Needed: the piece that joins a robot's arm tube to a joint housing, at a seam that opens for service. Heights run from the middle of the seam toward the tube.

- Housing flange: 62 mm bore, at least 6 mm deep. Its face is at +0.6 mm, and inside 84 mm it is sunk to −1.9 mm. Sixteen 120° V pockets, 84 to 94 mm across, have floors at −1.6 mm; one is 2.5 mm wider.
- Two half clamps with 30° faces grip a 94 mm rim, 2.7 mm thick above the seam's middle at its edge. They fill 89.2 to 113.2 mm diameter, up to +6 mm.
- A rubber band seals on a face at +6.9 mm. The skin there is 116 mm across, like the housing.
- Tube: 6061-T6, 86 mm outside, 3 mm wall, starting at +30 mm. It is never taken off.
- Wires pass through a 50 mm opening.
- Bending and twist: 150 N m, 260 N m in a collision.
- 8,000 a year.

The tube is never removed, so it is welded, and the end is made of the same 6061-T6. Nearly every surface is round. I turn it in two chuckings and mill only the teeth.

Toward the tube, a spigot 79.9 mm across and 8 mm long centres the tube for welding. Toward the housing, another of 61.95 mm enters the bore, so the teeth need not do the centring. Sixteen V teeth stand on the rim, one 2.5 mm wider to match the wide pocket. Their tips end 0.5 mm above the pocket floors and the land between them stays 0.3 mm clear, so only the flanks bear.

The neck behind the V rim is 86 mm across, the same as the tube, so the bending moment runs almost straight into the tube wall. A cone leads from the 116 mm shoulder down to 86 mm and backs the sealing face. Inside, a 74 mm bore takes out weight, and the 54 mm opening has chamfered edges for the wires.

The model, in FreeCAD:

```python
"""Upper tube end."""

import math
import FreeCAD as App
import Part
from FreeCAD import Vector

PILOT = 0.025
LEAD = 0.5  # lead-in chamfer
EDGE = 0.4
FLANK = math.tan(math.radians(30))  # teeth and clamp faces
TOOTH_RELIEF = 4


class LARGE_SEAM:
    r = 58
    gap = 13.8
    rim = 47
    neck = 43
    half = 2.7
    band = 42.5
    pilot = 31
    bore = 27
    spigot = 6
    teeth = 16
    odd = 2.5
    root = 0.9
    tip = -1.1
    apex = -1.6


UPPER_R = 43
TUBE_WALL = 3
TUBE_LAP = 8


class UPPER_END:
    seam = LARGE_SEAM
    tube = UPPER_R
    land = 2.5
    cone = 17
    length = 30
    web = 2  # web


ORIGIN = Vector(0, 0, 0)
AXIS = Vector(0, 0, 1)


def eased(corners):
    """Corners (u, v), (u, v, chamfer) or (u, v, 0, radius) as points, each with the centre of the arc that leads to it, or None."""
    path = []
    points = [Vector(corner[0], 0, corner[1]) for corner in corners]
    for before, point, after, corner in zip(points[-1:] + points, points, points[1:] + points[:1], corners):
        if len(corner) == 2:
            path.append((point, None))
            continue
        back = (before - point).normalize()
        on = (after - point).normalize()
        half = back.getAngle(on) / 2
        leg = corner[2] or corner[3] / math.tan(half)
        centre = None if corner[2] else point + (back + on).normalize() * (corner[3] / math.sin(half))
        path += [(point + back * leg, None), (point + on * leg, centre)]
    return path


def outline(corners):
    path = eased(corners)
    edges = []
    for (start, _), (end, centre) in zip(path[-1:] + path, path):
        if centre is None:
            edges.append(Part.LineSegment(start, end).toShape())
        else:
            middle = centre + ((start + end) * 0.5 - centre).normalize() * (end - centre).Length
            edges.append(Part.Arc(start, middle, end).toShape())
    return Part.Face(Part.Wire(edges))


def turned(corners):
    return outline(corners).revolve(ORIGIN, AXIS, 360)


def band(inner, outer, low, high):
    return [(inner, low), (outer, low), (outer, high), (inner, high)]


def vee(c, r):
    """Half the width of the two flanges at a radius."""
    return c.half + (c.rim - r) * FLANK


def tooth_flats(c):
    """Angle and extra width of each tooth: one is wider and clocks the seam."""
    return [(360 * k / c.teeth, 0 if k else c.odd) for k in range(c.teeth)]


def toothed_side(c):
    return [(c.pilot - PILOT, -c.spigot, LEAD), (c.pilot - PILOT, c.tip), (c.rim, c.tip), (c.rim, c.half), (c.neck, vee(c, c.neck))]


def cut_teeth(body, c):
    """Leaves V teeth standing on the rim of a toothed flange."""
    relief = turned(band(c.band - TOOTH_RELIEF, c.band, c.tip - 1, c.root))
    relief.rotate(ORIGIN, AXIS, 180 / c.teeth)  # seam line between two teeth
    gaps = turned(band(c.band - 1, c.rim + 1, c.tip - 0.2, c.root))
    teeth = []
    for angle, flat in tooth_flats(c):
        solid = tooth(c, flat).extrude(Vector(c.rim, 0, 0))
        solid.rotate(ORIGIN, AXIS, angle)
        teeth.append(solid)
    return body.cut(relief).cut(gaps.cut(teeth)).removeSplitter()


def tooth(c, flat):
    top = c.root + 0.2
    wide = flat / 2 + (top - c.apex) / FLANK
    crest = [(flat / 2, c.apex), (-flat / 2, c.apex)] if flat else [(0, c.apex)]
    corners = [(-wide, top), (wide, top), *crest, (-wide, top)]
    return Part.Face(Part.makePolygon([Vector(c.band - 3, y, z) for y, z in corners]))


def tube_end_outside(e):
    """From the spigot in the tube to the shoulder at the seam."""
    c, lap = e.seam, e.tube - TUBE_WALL - 0.05
    flare = [(e.tube, c.gap / 2 + e.cone, 0, 8), (c.r, c.gap / 2 + e.land, 0, 2)]
    return [(lap, e.length + TUBE_LAP, LEAD), (lap, e.length), (e.tube, e.length), *flare, (c.r, c.gap / 2, EDGE)]


def tube_end_bore(e):
    c, wide = e.seam, e.tube - 2 * TUBE_WALL
    return [(wide, e.length + TUBE_LAP), (wide, c.gap / 2 + e.web, 0, 1.5), (c.bore, c.gap / 2 + e.web, 1), (c.bore, -c.spigot, 1)]


e = UPPER_END

c = e.seam
end = turned([*toothed_side(c), (c.neck, c.gap / 2), *tube_end_outside(e)[::-1], *tube_end_bore(e)])
end = cut_teeth(end, c)

result = end
Part.show(result)
```
